To move the wearer's right thigh, a hip exoskeleton needs a link from a fork outside the hip to a cuff in front of the thigh. Measured from the lower end of the link's rear face (x back, y outward, z up), the fork's 6 mm pin lies at (138, 92, 299) and points forward, rising 12°; the fork is 31.2 mm wide inside with its roof 7 mm above the pin and rounded into the cheeks at 1.6 mm radius, it takes two flanged bushes (8 mm outside, flanges 12 mm across and 1 mm thick), and the link must swing on it 30° outward and 15° inward, and stop there. A 70 mm rail for the cuff is screwed to the rear face with two M2.5 screws at z 37.7 and 98.3, and the cuff, set anywhere from z 53 to 83, pushes with 38 N forward or backward; the thigh fills an upright cylinder 170 mm across, its axis 127 mm behind that face. Need: 500 a year.

The link has to face outward at the hip and forward at the thigh, so it is a strip that twists through 90° on its way round the leg. Milled from solid it would begin as nearly 15 kg of aluminium; investment casting in A356 gives the shape directly.

The strip is 25 to 30 mm wide over most of its length. It is 8.6 mm thick at the eye and 5 mm in the twist. There, with the cuff at its lowest, 38 N acts at 133 mm; over a modulus of 66 mm³ that is at most 77 MPa. The casting must be heat treated to T6, in which A356 yields at about 165 MPa; as cast it yields at little more than 80.

The eye is cast 0.6 mm long at each end and milled to 29 mm. With two 1 mm flanges it leaves 0.2 mm of play in the fork. It is bored to 8 mm for the bushes. Its top has two corners of different height, which meet the fork's roof at 30° and 15° and so form the stops without extra parts. The top edges of the eye have a 0.6 mm bevel at both ends. Sharp ends, 14.5 mm from the middle, would meet the rounded corners of the roof 0.08 mm early and stop the link at about 28.5° and 14°. The bevel is cast 1.2 mm deep, of which the milling leaves 0.6, so it needs no cutter of its own. The rims of plain flanges touch the same corners, which takes up the 0.2 mm of play; the hinge's designer is asked to have the outer rims of both flanges bevelled by 0.6 mm before the bushes are pressed in. The rear of the foot is flat for the rail.

CAD program (CadQuery, mm):

```python
"""Right strut."""

import math
import cadquery as cq

HIP_Z, DRUM_Y = 350, 169.5              # height of the hip axis; plane from which HINGE_Z counts outward, from the middle of the body
FLEXION = 12
SWING_OUT = 30
SWING_IN = 15
CUFF_TRAVEL = 15
STRUT_X, CUFF_Y, CUFF_Z = -166.5, 107, 68   # rear face of the strut's foot; middle of the cuff
PITCH = {2: 0.4, 2.5: 0.45, 3: 0.5, 5: 0.8}     # ISO 261 coarse threads
RAIL_THREAD = (2.5, 4.3)
HINGE_X, HINGE_Y, HINGE_Z, EAR_R = 17, -56, 29.5, 6
FORK_ROOF = 7
BUSH_D = 8
EYE_L = 29
EYE_STOCK, EYE_CUTTER = 0.6, 6.35                                # both ends of the eye are cast long and milled, which sets the hinge's 0.2 of end play
EYE_BEVEL = 0.6                         # keeps the ends of the eye's top clear of the rounded corners of the fork's roof
GROOVE = (0.8, 0.3)
STRUT = ((-28.3, 194.7, 298.8, 25, 8.6, 90, 0.1, 1.2), (-31, 194.9, 289, 28, 8.2, 90, 0.15, 1.2), (-42, 196.9, 275, 30, 7.2, 91, 0.2, 1.3), (-64, 196.1, 250, 30, 6.8, 97, 0.25, 1.3),
         (-88, 191.4, 224, 30, 6.3, 107, 0.3, 1.2), (-114, 180.8, 196, 29, 5.6, 123, 0.3, 1), (-135, 163, 174, 28, 5, 142, 0.2, 0.7), (-152, 140, 149, 27, 5.3, 159, 0.1, 0.4),
         (-162, 121, 125, 26, 6, 172, 0, 0.3), (STRUT_X, 111, 104, 25, 6.5, 180, 0, 0.2), (STRUT_X, CUFF_Y, 70, 25, 6.5, 180, 0, 0.2), (STRUT_X, 106, 10, 24, 6.3, 180, 0, 0.2),
         (STRUT_X, 106, 3, 20, 5.8, 180, 0, 0.2), (STRUT_X, 106, 0, 11, 4.5, 180, 0, 0.2))
STRUT_EDGE, STRUT_SEAM = 1.3, (2, 23)       # a fine seam runs down the crease between these sections, to where the strut twists
SLIDER_H = 26
RAIL_SCREW_Z = SLIDER_H / 2 + CUFF_TRAVEL + 2.35
FOOT = cq.Vector(STRUT_X, CUFF_Y, 0)


def sin(a):
    return math.sin(math.radians(a))


def cos(a):
    return math.cos(math.radians(a))


def blend(rows, count, gauge):
    """Rows at even steps on smooth curves that pass through the given rows and never overshoot; gauge counts the columns that measure a step."""
    steps = [math.dist(a[:gauge], b[:gauge]) for a, b in zip(rows, rows[1:])]
    rates = [[(v - u) / h for u, v in zip(a, b)] for a, b, h in zip(rows, rows[1:], steps)]
    slopes = [rates[0], *([2 * p * q / (p + q) if p * q > 0 else 0 for p, q in zip(a, b)] for a, b in zip(rates, rates[1:])), rates[-1]]
    out = []
    for i in range(count):
        s, k = i * sum(steps) / (count - 1), 0
        while k < len(steps) - 1 and s > steps[k]:
            s, k = s - steps[k], k + 1
        t, h = s / steps[k], steps[k]
        out.append([(1 + 2 * t) * (1 - t) ** 2 * a + t * (1 - t) ** 2 * h * p + t * t * (3 - 2 * t) * b + t * t * (t - 1) * h * q
                    for a, b, p, q in zip(rows[k], rows[k + 1], slopes[k], slopes[k + 1])])
    return out


def drill_point(d):
    return d / 2 * cos(59) / sin(59)


def tap_drill(d, depth):
    """Diameter and depth of the drill for a blind thread."""
    return d - PITCH[d], depth + 1.5 * PITCH[d] + 0.1


def tapped(d, depth):
    core, deep = tap_drill(d, depth)
    return (
        cq.Workplane("XZ")
        .polyline([(0, 0), (d / 2, 0), (d / 2, -depth), (core / 2, -depth), (core / 2, -deep), (0, -deep - drill_point(core))])
        .close()
        .revolve(360, (0, 0), (0, 1))
    )


def strut_stations():
    """Planes across the strut, with y out of its outer face, and the sizes there."""
    rows = blend(STRUT, 64, 4)
    points = [cq.Vector(*row[:3]) - FOOT for row in rows]
    for k, (_, _, _, width, thick, facing, ridge, crease) in enumerate(rows):
        along = (points[min(k + 1, len(rows) - 1)] - points[max(k - 1, 0)]).normalized()
        face = cq.Vector(cos(facing), sin(facing), 0)
        out = (face - along * face.dot(along)).normalized()
        yield cq.Plane(points[k], out.cross(along), along), width / 2 - STRUT_EDGE, thick, ridge, crease


def strut_sections():
    r = STRUT_EDGE
    for plane, a, thick, ridge, crease in strut_stations():
        edges = [cq.Edge.makeLine(cq.Vector(-a, 0, 0), cq.Vector(a, 0, 0))]
        for way in (1, -1):
            edge = cq.Vector(way * (a + r * sin(45)), r + r * cos(45), 0)
            rise = thick - crease - edge.y
            edges += [
                cq.Edge.makeThreePointArc(cq.Vector(way * a, 0, 0), cq.Vector(way * (a + r), r, 0), edge),
                cq.Edge.makeBezier([edge, edge + cq.Vector(-way * rise, rise, 0), cq.Vector(ridge * a, thick, 0)]),
            ]
        yield cq.Wire.assembleEdges(edges).moved(cq.Location(plane))


def strut_seam():
    """A vee along the crease."""
    width, depth = GROOVE
    vee = cq.Wire.makePolygon([cq.Vector(0, -depth, 0), cq.Vector(width, depth, 0), cq.Vector(-width, depth, 0)], close=True)
    return cq.Solid.makeLoft([
        vee.moved(cq.Location(plane) * cq.Location(cq.Vector(ridge * a, thick, 0)))
        for plane, a, thick, ridge, _ in list(strut_stations())[slice(*STRUT_SEAM)]
    ])


def eye_plane():
    """Across the strut's eye: x outward, y up toward the fork's roof."""
    arm = cq.Plane((0, DRUM_Y, HIP_Z), (-cos(FLEXION), 0, sin(FLEXION)), (0, 1, 0))
    hinge = arm.toWorldCoords((HINGE_X, HINGE_Y, HINGE_Z))
    return cq.Plane(hinge - FOOT, (0, 1, 0), (cos(FLEXION), 0, -sin(FLEXION)))


def corner(swing):
    return (FORK_ROOF - EAR_R * sin(swing)) / cos(swing)      # these corners meet the fork's roof


def strut_casting():
    half = EYE_L / 2 + EYE_STOCK
    eye = (
        cq.Workplane(eye_plane())
        .workplane(offset=-half)
        .moveTo(-EAR_R, 0)
        .threePointArc((0, -EAR_R), (EAR_R, 0))
        .lineTo(EAR_R, corner(SWING_OUT))
        .lineTo(1.5, EAR_R + 0.2)
        .lineTo(-1.5, EAR_R + 0.2)
        .lineTo(-EAR_R, corner(SWING_IN))
        .close()
        .extrude(2 * half)
        # the top edges at both ends, which alone run across the eye; milling takes the stock's share of the bevel
        .edges()
        .filter(lambda e: e.geomType() == "LINE" and abs(e.tangentAt(0).y) > 0.5)
        .chamfer(EYE_STOCK + EYE_BEVEL)
    )
    return (
        cq.Workplane(obj=cq.Solid.makeLoft(list(strut_sections())))
        .cut(cq.Workplane(obj=strut_seam()))
        .union(eye)
    )


def make_right_strut():
    eye = eye_plane()
    milling = (
        cq.Workplane(cq.Plane(eye.origin, eye.zDir, (0, -1, 0)))
        .workplane(offset=-(EAR_R + 0.5))
        .pushPoints([(way * (EYE_L + EYE_CUTTER) / 2, 0) for way in (-1, 1)])
        .slot2D(2 * EAR_R + 1 + EYE_CUTTER, EYE_CUTTER, 90)
        .extrude(2 * EAR_R + 1)
    )
    bore = cq.Workplane(eye).workplane(offset=-EYE_L / 2).circle(BUSH_D / 2).extrude(EYE_L)
    strut = strut_casting().cut(milling).cut(bore)
    screw = tapped(*RAIL_THREAD).rotate((0, 0, 0), (0, 1, 0), 90)
    for way in (-1, 1):
        strut = strut.cut(screw.translate((0.1, 0, CUFF_Z + way * RAIL_SCREW_Z)))
    return strut


result = make_right_strut()
```
